Carries the controls inside a machine's cabinet, on a side wall with large windows. 200 a year. Origin: midway between the wall's four threads at u = ±68, v = ±250; u towards the operator, v up.

The wall has M4 threads at u = 68, −68 and −140, v = ±250; it ends at u = 82. Its two windows reach from u = −162 to 53, one from v = 15 to 235 and one from v = −235 to −15; beside them it has 5.5 mm holes for the tips of the equipment's screws. To be mounted:
- control board, on pressed standoffs for 4.2 mm holes at u ±60, v 97 and 233
- three motor drivers 21 wide, M3 at u 51, 23, −5, v 4.5 and −74.5
- DIN rail, M4 screws with nuts at u ±35, v −172
- cable chain bracket, M4 at u −70, v ±10
- earth lugs, M4 at (−45, −218), (−66, −50), (72, 205)
- cable saddles, M3, among them three for host cables at u −128, v 50, −85, −220

The lugs must make contact without scraping. Dry room air; under 2 kg of equipment. It is fitted as one unit, with its equipment on it, and wired in place.

It is a flat plate full of holes, so I laser cut it from 3 mm galvanised steel, 228 x 520 mm with 4 mm corners, and tap it. The zinc conducts, which lets the earth lugs sit straight on the surface; paint or anodising would have to be masked or scraped. The sheet also needs no further finish.

Three millimetres gives an M3 thread six turns and an M4 just over four, enough for light equipment. Drivers, lugs, bracket and saddles therefore screw in from the front. Of the equipment, only the DIN rail needs nuts, and these stand in the wall's lower window.

The outline follows the wall's six threads with 10 mm of margin. It reaches back to u = −150 so that the host cables run on their own strip, away from the drivers. On the operator's side it ends at 78, 4 mm inside the wall's edge.

The model, in build123d:

```python
"""Electric panel."""

from collections import namedtuple
from math import acos, sin, tan
from build123d import *

MOUNT_T = 3
PLATE = 10
PITCH = {2.5: 0.45, 3: 0.5, 4: 0.7, 5: 0.8, 6: 1, 8: 1.25, 10: 1.5}
CLEARANCE = {2.5: 2.9, 3: 3.4, 4: 4.5, 5: 5.5, 6: 6.6, 8: 9}
CAP_HEAD = {2.5: 4.5, 3: 5.5, 4: 7, 5: 8.5, 6: 10}


def both(v, about=0):
    return about - v, about + v


def grid(us, vs):
    return [(u, v) for u in us for v in vs]


def row(middle, pitch, count):
    return [middle + pitch * (k - (count - 1) / 2) for k in range(count)]


def around(centres, pattern):
    return [(a + u, b + v) for a, b in centres for u, v in pattern]


def rect(u0, u1, v0, v1, r=0):
    return [(u0, v0, r), (u1, v0, r), (u1, v1, r), (u0, v1, r)]


PORT_T = 4
POST_FOOT_X = 175
WINDOW_Z = 1332.5
BASE_Z = 142
SIDE_X = POST_FOOT_X - PLATE
PANEL_Y, PANEL_Z = -267, 462
PANEL_SCREWS = grid(both(68), both(250))
Guide = namedtuple("Guide", "rail_w rail_h pitch screw bore width length height holes_across holes_along")
GUIDE = {15: Guide(15, 15, 60, 4, 5.3, 34, 57, 28, 26, 26), 12: Guide(12, 8, 25, 3, 4.5, 27, 35, 13, 20, 15)}
LIFT_Y = -38
CARRIAGE_T = 12
CARRIAGE_Y = LIFT_Y - GUIDE[15].height - CARRIAGE_T
CHAIN_X = 112
CHAIN_R = 55
CHAIN_END_H = 24
CHAIN_Y = CARRIAGE_Y - MOUNT_T - CHAIN_END_H / 2
CHAIN_FIXED_Y = CHAIN_Y - 2 * CHAIN_R
CHAIN_FIXED_Z = 462
CHAIN_BRACKET_SCREWS = grid([-18], both(10))
CHEEK_T = 8
DOOR_T = 14
ARM_T = 16
VACUUM_TEE = (-25, 2)
AMPLIFIER = (112, -54)
DOCK_RAIL_X = 60
DOCK_BLOCK_Y = 45
CONTROL_BOARD_Z = 165
CONTROL_BOARD_HOLES = grid(both(60), both(68))
BOARD_STANDOFF_D = 4.2
PANEL_EARTHS = {"supply": (-45, -218), "door": (-66, -50), "dock": (72, 205)}
CHAIN_BRACKET = (PANEL_Y - CHAIN_FIXED_Y + CHAIN_END_H / 2, CHAIN_FIXED_Z - PANEL_Z)
CHAIN_REACH = SIDE_X - MOUNT_T - CHAIN_X
ELECTRIC_PANEL_SCREWS = PANEL_SCREWS + grid([-140], both(250))
DIN_Z = -172
DRIVERS_X, DRIVERS_Z = (51, 23, -5), -35  # lift, door, mapper
DIN_SCREWS_X = both(35)
DRIVER_FEET_Z = both(39.5)
DRIVER_SCREWS = around([(0, DRIVERS_Z)], grid(DRIVERS_X, DRIVER_FEET_Z))
TIES = [
    ("Port plate-1", "+y", {"sill": ((125, PORT_T, 822), "+z", 2)}),
    ("Port plate-1", "-y", {"header 1": ((-180, 0, 1312), "+z", 2), "header 2": ((-60, 0, 1310), "+x", 3), "header 3": ((55, 0, 1310), "+x", 3),
                            "header 4": ((168, 0, 1306), "+x", 2), "header feed": ((186, 0, WINDOW_Z), "+x", 4), "top beam": ((-200, 0, 1328), "+z", 2)}),
    ("Side plate-1", "+x", {"dock bow": ((PLATE / 2, -285, 733), "+y", 9)}),
    ("Side plate-2", "-x", {"sensors": ((-PLATE / 2, -237, 748), "+z", 6), "lift sensors": ((-PLATE / 2, -130, 760), "+y", 3), "header up": ((-PLATE / 2, -95, 735), "+z", 4),
                            "header back": ((-PLATE / 2, -25, 785), "+y", 4), **{f"low {n}": ((-PLATE / 2, -60, z), "+z", 2) for n, z in enumerate(row(470, -140, 4), 1)}}),
    ("Base-1", "+z", {"supply 1": ((-45, -176, BASE_Z), "+y", 6), "supply 2": ((15, -235, BASE_Z), "+x", 6), "supply 3": ((105, -235, BASE_Z), "+x", 6),
                      "motor 1": ((100, -335, BASE_Z), "+x", 8), "motor 2": ((-45, -335, BASE_Z), "+x", 8), "motor 3": ((-135, -265, BASE_Z), "+y", 8),
                      "left switch": ((-45, -275, BASE_Z), "+y", 3), "right switch": ((45, -275, BASE_Z), "+y", 3)}),
    ("Electric panel-1", "+z", {"supply 4": ((0, -245, 0), "+y", 6), "rail": ((0, -105, 0), "+x", 5), "feed": ((-30, 0, 0), "+y", 4),
                                "lane 1": ((71, 20, 0), "+y", 4), "lane 2": ((71, -135, 0), "+y", 8), "lane 3": ((71, -225, 0), "+y", 8),
                                **{f"host {n}": ((-128, v, 0), "+y", 12) for n, v in enumerate(row(-85, -135, 3), 1)}}),
    ("Chain bracket-1", "+x", {name: ((MOUNT_T, v, CHAIN_REACH), "+y", d) for name, v, d in zip(("hoses 3", "hoses 4", "chain feed"), row(110, -88, 3), (8, 8, 11))}),
    ("Air panel-1", "+z", {"air 1": ((66, -215, 0), "+y", 6), "air 2": ((-62, -62, 0), "+y", 6), "air 3": ((-50, 80, 0), "+y", 6),
                           "valves": ((30, 228, 0), "+y", 5), "switches 1": ((62, 110, 0), "+y", 3), "switches 2": ((62, -35, 0), "+y", 2)}),
    ("Shelf plate-1", "-z", {"dock 1": ((72, -309, -PLATE), "+x", 5), "dock 2": ((-72, -309, -PLATE), "+x", 5), "valves 1": ((72, -279, -PLATE), "+x", 5),
                             "valves 2": ((-72, -279, -PLATE), "+x", 5), "hoses 1": ((-40, -255, -PLATE), "+x", 8), "hoses 2": ((75, -255, -PLATE), "+x", 8)}),
    ("Shelf plate-1", "+z", {"shelf 1": ((154, -285, 0), "+y", 3), "shelf 2": ((154, -395, 0), "+y", 3), "shelf 3": ((60, -440, 0), "+x", 3), "shelf 4": ((154, -180, 0), "+y", 4),
                             "shelf 5": ((125, -54, 0), "+x", 4), "shelf 6": ((0, -52, 0), "+x", 2), "shelf 7": ((-105, -54, 0), "+x", 2), "dock hoses": ((-74, -378, 0), "+x", 7)}),
    ("Carriage-1", "-y", {"slide sensors": ((50, 0, 60), "+x", 3)}),
    ("Table cheek-2", "+x", {"cheek top": ((CHEEK_T / 2, -58, 42), "+z", 12), "cheek": ((CHEEK_T / 2, -100, 12), "+y", 5)}),
    ("Door arm-1", "+y", {"arm 3": ((0, ARM_T, 322), "+z", 12)}),
    ("Door plate-1", "+y", {"latch 1": ((-88, DOOR_T, 24), "+z", 7), "latch 2": ((-10, DOOR_T, 122), "+x", 7), "door 1": ((88, DOOR_T, 5), "+z", 3), "door 2": ((88, DOOR_T, -100), "+z", 3),
                            "door 3": ((-52, DOOR_T, -92), "+z", 2), "door 4": ((-95, DOOR_T, -151), "+x", 2), "eyes": ((164, DOOR_T, AMPLIFIER[1]), "+x", 3),
                            "latch feed": ((-60, DOOR_T, -20), "+x", 7), "lower cup": ((34, DOOR_T, VACUUM_TEE[1]), "+x", 4), "door 5": ((-100, DOOR_T, -28), "+x", 2)}),
    ("Dock saddle-1", "+z", {"saddle 1": ((62, -74, 0), "+x", 5), "saddle 2": ((-42, -72, 0), "+x", 4), "saddle 3": ((-103, 0, 0), "+y", 2),
                             "clamp hose": ((-59, -20, 0), "+y", 4), "trunk 1": ((15, 92, 0), "+x", 6), "trunk 2": ((DOCK_RAIL_X, DOCK_BLOCK_Y, 0), "+y", 6)}),
]
CUT = Mode.SUBTRACT
FROM_FOOT = (Align.CENTER, Align.CENTER, Align.MIN)
WAY = {"+x": (1, 0, 0), "-x": (-1, 0, 0), "+y": (0, 1, 0), "-y": (0, -1, 0), "+z": (0, 0, 1), "-z": (0, 0, -1)}


def on_z(z, points):
    return [(u, v, z) for u, v in points]


def seat(point, way="+z", x=None):
    """A place whose z points along way."""
    z = Vector(WAY.get(way, way))
    return Plane(point, WAY.get(x, x) or ((0, 1, 0) if abs(z.X) > 0.01 else (1, 0, 0)), z).location


def seats(points, way="+z", x=None):
    return [seat(p, way, x) for p in points]


def outline(corners):
    """A face through the corners (u, v) or (u, v, radius)."""
    points, edges, ends = [Vector(*c[:2]) for c in corners], [], []
    for k, (p, corner) in enumerate(zip(points, corners)):
        radius = corner[2] if len(corner) > 2 else 0
        if not radius:
            ends.append((p, p))
            continue
        back, on = (points[k - 1] - p).normalized(), (points[(k + 1) % len(points)] - p).normalized()
        half = acos(back.dot(on)) / 2
        ends.append((p + back * (radius / tan(half)), p + on * (radius / tan(half))))
        edges.append(Edge.make_three_point_arc(ends[-1][0], p + (back + on).normalized() * (radius / sin(half) - radius), ends[-1][1]))
    edges += [Edge.make_line(a[1], b[0]) for a, b in zip(ends, ends[1:] + ends[:1]) if (a[1] - b[0]).length > 1e-6]
    return Face(Wire(edges))


def slab(corners, axis, start, end, mode=Mode.ADD):
    """Extrudes an outline along an axis. Its corners are (y, z) for x, (x, z) for y and (x, y) for z."""
    plane = {"x": Plane.YZ.offset(start), "y": Plane.XZ.offset(-start), "z": Plane.XY.offset(start)}[axis]
    extrude(plane * outline(corners), end - start, dir=WAY["+" + axis], mode=mode)


def rod(d, points, way, length, mode=Mode.ADD):
    with Locations(*[Plane(p, z_dir=WAY.get(way, way)) for p in points]):
        Cylinder(d / 2, length, align=FROM_FOOT, mode=mode)


def drill(d, points, way, depth):
    rod(d, points, way, depth, CUT)


def clear(m, points, way, depth, bore=0, sunk=False):
    """Clearance holes for M screws: plain, counterbored so deep, or countersunk."""
    drill(CLEARANCE[m], points, way, depth)
    if bore:
        drill(CAP_HEAD[m] + 1, points, way, bore)
    if sunk:
        with Locations(*seats(points, way)):
            Cone(1.12 * m, m / 2, 0.62 * m, align=FROM_FOOT, mode=CUT)


def tap(m, points, way, depth):
    """Blind M threads; the core hole goes two pitches deeper."""
    drill(m - PITCH[m], points, way, depth + 2 * PITCH[m])
    drill(m, points, way, depth)


def tap_through(m, points, way, depth):
    """M threads that run out into the open."""
    drill(m, points, way, depth)


def tap_for_ties(piece, through=0):
    """M3 for the piece's tie saddles: blind, or through so much metal."""
    for copy, look, ties in TIES:
        if copy.startswith(piece + "-"):
            (tap_through if through else tap)(3, [at for at, _, _ in ties.values()], tuple(-v for v in WAY[look]), through or 5.5)


def mounting_panel(screws):
    (left, under), (right, top), margin, corner_r = min(screws), max(screws), 10, 4
    slab(rect(left - margin, right + margin, under - margin, top + margin, corner_r), "z", -MOUNT_T, 0)
    clear(4, on_z(0, screws), "-z", MOUNT_T)


with BuildPart() as p:
    mounting_panel(ELECTRIC_PANEL_SCREWS)
    drill(BOARD_STANDOFF_D, on_z(0, around([(0, CONTROL_BOARD_Z)], CONTROL_BOARD_HOLES)), "-z", MOUNT_T)
    clear(4, on_z(0, grid(DIN_SCREWS_X, [DIN_Z])), "-z", MOUNT_T)
    tap_through(3, on_z(0, DRIVER_SCREWS), "-z", MOUNT_T)
    tap_through(4, on_z(0, [*PANEL_EARTHS.values(), *around([CHAIN_BRACKET], CHAIN_BRACKET_SCREWS)]), "-z", MOUNT_T)
    tap_for_ties("Electric panel", MOUNT_T)

result = p.part
```
